This is the flat outer side of a home robot that should pass for furniture. Datum: the floor under the wheel axle, x forward. All upright edges lean forward 10 degrees; I give their x at floor level.

Neighbours: front panels from x 86, a rear skirt from x -182, above it a rear door from x -183 and from 88 mm up, hem 16 mm up. The top meets a tray rim at 614 mm, and ahead of x -63 a screen frame. The frame's underside drops 20 degrees forward, on a line that passes 614 mm at x -68. A compartment liner comes through between x -165 and 70, from 377 mm upward, with 30 mm outer corners. A scanner needs 188 to 206 mm open, from the front back to x -162. A wheel guard of 89 mm radius surrounds the axle, 85 mm up; the wheel cover's 4 mm thick lugs pass at the hem, up to 67 mm to either side of it. Inside the rear seam a bar laps the panel by 15 mm, from 101 to 528 mm up. Inside the front seam two strips lap it by 9 mm, from 32 to 180 and from 227 to 507 mm up. Brackets glued to its inside hold it to the chassis and carry the liner.

The liner may hang up to 20 N on either side. Left and right have the same outline. Ten a year.

Everything here lies in one plane, so the panel is laser cut from 4 mm ABS sheet and given a wood grain under clear coat. It has no bends or sunk holes, so one cutting file serves both sides; only the grained face differs.

The gaps follow how each neighbour arrives. The rear skirt and the tray rim get 0.3 mm and the rear door, which comes off again, 1.3 mm, while the front and the screen frame butt against the panel. The top starts to drop about 4 mm behind the frame, so the gap under the rim's front end opens to 2 mm. The liner is pushed through sideways, so its opening is 0.6 mm larger all round, with 30.6 mm corners.

The scanner's slot runs out through the front edge and leaves only about 20 mm of sheet behind it to join the upper and lower halves. The bar inside the rear seam backs most of that neck, which is why I accept it. The wheel arch has a radius of 89.5 mm and leaves 13.5 mm under the slot, and only 10 mm between the wheel and the front edge. The lower strip inside the front seam backs 9 mm of that against a push from outside. A notch in the hem, up to 23 mm above the floor, lets the cover's lugs pass.

CAD program (CadQuery, mm):

```python
"""Side panel. Drawn as seen from the right, with x forward and y up."""

import math
import cadquery as cq


def sin(angle):
    return math.sin(math.radians(angle))


def cos(angle):
    return math.cos(math.radians(angle))


def tan(angle):
    return math.tan(math.radians(angle))


FAR = 900  # longer than any piece
WALL = 4
GAP, PLAY = 0.3, 0.6  # at a seam; round what is pushed into a cut or routed opening
LEAN = 10
HEM_Z = 16
FRONT_SEAM_X = 86
REAR_SEAM_X = -182
SLOT_END_X = -162
SLOT_Z = (188, 206)
HATCH_X = (-165, 70)
HATCH_Z = 377
HATCH_R = 30
SCREEN_SLOPE = 20
SCREEN = (-45, 648)  # the glass's upper edge, as (x, z)
FRAME_T = 40
UNDER_X = SCREEN[0] - FRAME_T * sin(SCREEN_SLOPE)  # the same edge, on the frame's underside
UNDER_Z = SCREEN[1] - FRAME_T * cos(SCREEN_SLOPE)
TOP_Z = 611
DECK_T = 3
TOP_TOP = TOP_Z + DECK_T
AXLE_Z = 85
COVER_FOOT = 67
HEM_NOTCH = (82, 7)
ARCH_R = 89.5


def leaning(x, z):
    """Where a line that leans with the body, and meets the floor at x, is at height z."""
    return x + z * tan(LEAN)


def under_frame(x0):
    """Where that line meets the underside of the screen frame, as (x, z)."""
    z = (UNDER_Z - (x0 - UNDER_X) * tan(SCREEN_SLOPE)) / (1 + tan(LEAN) * tan(SCREEN_SLOPE))
    return leaning(x0, z), z


LIP_X = UNDER_X - (TOP_TOP - UNDER_Z) / tan(SCREEN_SLOPE)  # where the line of the frame's underside reaches the height of the tray rim


def seam(x, z):
    return leaning(x, z), z


rear, front, top = REAR_SEAM_X + GAP, FRONT_SEAM_X, TOP_TOP - GAP

hatch = (
    cq.Workplane("XY")
    .polyline([
        seam(HATCH_X[0] - PLAY, FAR),
        seam(HATCH_X[0] - PLAY, HATCH_Z - PLAY),
        seam(HATCH_X[1] + PLAY, HATCH_Z - PLAY),
        seam(HATCH_X[1] + PLAY, FAR),
    ])
    .close()
    .extrude(WALL)
    .edges("|Z and <Y")
    .fillet(HATCH_R + PLAY)
)

slot = (
    cq.Workplane("XY")
    .polyline([*(seam(SLOT_END_X, z) for z in SLOT_Z), *((FAR, z) for z in SLOT_Z[::-1])])
    .close()
    .extrude(WALL)
    .edges("|Z and (not >X)")
    .fillet(2)
)

arch = cq.Workplane("XY").center(0, AXLE_Z).circle(ARCH_R).extrude(WALL)

# the cover's lugs pass here
notch = (
    cq.Workplane("XY")
    .box(COVER_FOOT + HEM_NOTCH[0], HEM_Z + HEM_NOTCH[1], WALL, centered=False)
    .translate((-COVER_FOOT, 0, 0))
)

panel = (
    cq.Workplane("XY")
    .polyline([
        seam(rear, HEM_Z),
        seam(front, HEM_Z),
        under_frame(front),
        (LIP_X + GAP / tan(SCREEN_SLOPE), top),
        seam(rear, top),
    ])
    .close()
    .extrude(WALL)
    .cut(hatch)
    .cut(slot)
    .cut(arch)
    .cut(notch)
)

result = panel
```
